A sewer camera rolls endlessly on a 20 mm neck and must plug into its carrier as a unit. The collar stays on the neck and holds its bearings and seals. 150 a year.

x runs into the carrier from its front face.
- Carrier bore: 44 mm to x 14, then a cone down to 42. Two M5 screws with 3.5 mm dog points enter from the sides at x 9.5.
- On the neck: 20 x 37 x 9 bearings at x -2 and 19, with a thick spacer ring between; ahead of them an X-ring of 2.62 section and a 20 x 28 x 4 lip seal.
- The camera's flat shoulder is at x -12. In a head-on bump it may travel 0.3 mm, then must land on a 26 x 44 x 1.5 polymer washer.
- A roll gear turns just behind x 28.

100 N sideways on the nose loads the front bearing with 760 N. Air at 1 bar inside, sewage outside.

Everything is round about one axis, so the collar is turned from aluminium bar and anodised. The bearing seat is bored right through from the back to x -2, so both bearings line up.

Outside there are two diameters. The 44 mm spigot has the lock groove, 3.6 wide and 2 deep. The tail behind it is 42 and carries the O-ring at x 19.5, so the ring passes the screws' holes without being cut. Air pushes the camera out with 0.1 MPa x 1,385 mm² = 140 N, which the two dog points share.

Under the lock groove only 1.5 mm of wall is left over the 37 mm seat. That alone would dent under a screw, but the spacer ring lies right behind it.

A 47 mm flange stops the collar on the carrier's face and houses the seals. The washer sits in a recess 0.8 deep, so it stands 0.7 proud and takes a bump before the bearings do.

The part in FreeCAD (millimetres):

```python
"""Roll collar. Stays on the camera with its bearings and seals, and plugs into the carrier; the O-ring on its thinner tail passes clear of the lock screws' holes.
The program's z is the brief's x: it runs into the carrier from its front face."""

import FreeCAD as App
import Part
from FreeCAD import Vector

LEAD_IN = 0.5
MOUTH = 0.3
SLIP = 0.015
PRESS = 0.015
B6904 = (20, 37, 9)
GAP = 0.5
ROLL_X_RING = (24.8, 2.8, 2.62)
COLLAR_OD, COLLAR_L = 47, 11
COLLAR_SPIGOT, COLLAR_TAIL, COLLAR_STEP, LOCK_X, LOCK_GROOVE = 44, 42, 14, 9.5, (3.6, 2)  # the groove takes the dog points of ISO 4028 M5
BUMP_WASHER = (26, 44, 1.5)
BUMP_SEAT = 0.8
ROLL_BEARINGS = (-2, 19)
ROLL_SEAL = (20, 28, 4)
COLLAR_GROOVE = 19.5
COLLAR_END = ROLL_BEARINGS[1] + B6904[2]
ROLL_SEAL_X = BUMP_SEAT - COLLAR_L
ROLL_SHOULDER_D = 33
GROOVE = {1.5: (2, 1.15), 2: (2.65, 1.5)}  # O-ring cord: width and depth


def outline(corners):
    """A closed face in the XZ plane. A third number chamfers that corner."""
    points = []
    for i, (u, v, *size) in enumerate(corners):
        corner = Vector(u, 0, v)
        if size:
            for near in (corners[i - 1], corners[(i + 1) % len(corners)]):
                along = Vector(near[0], 0, near[1]) - corner
                along.normalize()
                points.append(corner + along * size[0])
        else:
            points.append(corner)
    return Part.Face(Part.makePolygon(points + points[:1]))


def both(half):
    return -half, half


def around(z, cord):
    """The walls of an O-ring's groove."""
    return z - GROOVE[cord][0] / 2, z + GROOVE[cord][0] / 2


def gland_groove(r, z, cord):
    """The corners of an O-ring's groove in a spigot of radius r, rising in z."""
    (low, high), floor = around(z, cord), r - GROOVE[cord][1]
    return [(r - SLIP, low), (floor, low), (floor, high), (r - SLIP, high)]


seat, seal, gland, washer, land = (B6904[1] - PRESS) / 2, ROLL_SEAL[1] / 2, ROLL_X_RING[0] / 2, BUMP_WASHER[1] / 2 + 0.1, B6904[0] / 2 + 0.25
r, tail, step, (low, high) = COLLAR_SPIGOT / 2 - SLIP, COLLAR_TAIL / 2 - SLIP, COLLAR_STEP - GAP, (LOCK_X + x for x in both(LOCK_GROOVE[0] / 2))
floor, seal_back, relief = COLLAR_SPIGOT / 2 - LOCK_GROOVE[1], ROLL_SEAL_X + ROLL_SEAL[2], ROLL_BEARINGS[0] - 0.4
profile = outline([(washer, -COLLAR_L), (COLLAR_OD / 2, -COLLAR_L, LEAD_IN), (COLLAR_OD / 2, 0), (r, 0), (r, low), (floor, low), (floor, high), (r, high),
                   (r, step, LEAD_IN), (tail, step), *gland_groove(COLLAR_TAIL / 2, COLLAR_GROOVE, 1.5), (tail, COLLAR_END, 0.8), (seat, COLLAR_END, MOUTH),
                   (seat, ROLL_BEARINGS[0]), (ROLL_SHOULDER_D / 2, ROLL_BEARINGS[0]), (ROLL_SHOULDER_D / 2, relief), (land, relief),
                   (land, seal_back + ROLL_X_RING[1]), (gland, seal_back + ROLL_X_RING[1]), (gland, seal_back, MOUTH), (seal, seal_back),
                   (seal, ROLL_SEAL_X, 0.4), (washer, ROLL_SEAL_X)])

result = profile.revolve(Vector(0, 0, 0), Vector(0, 0, 1), 360)
Part.show(result)
```
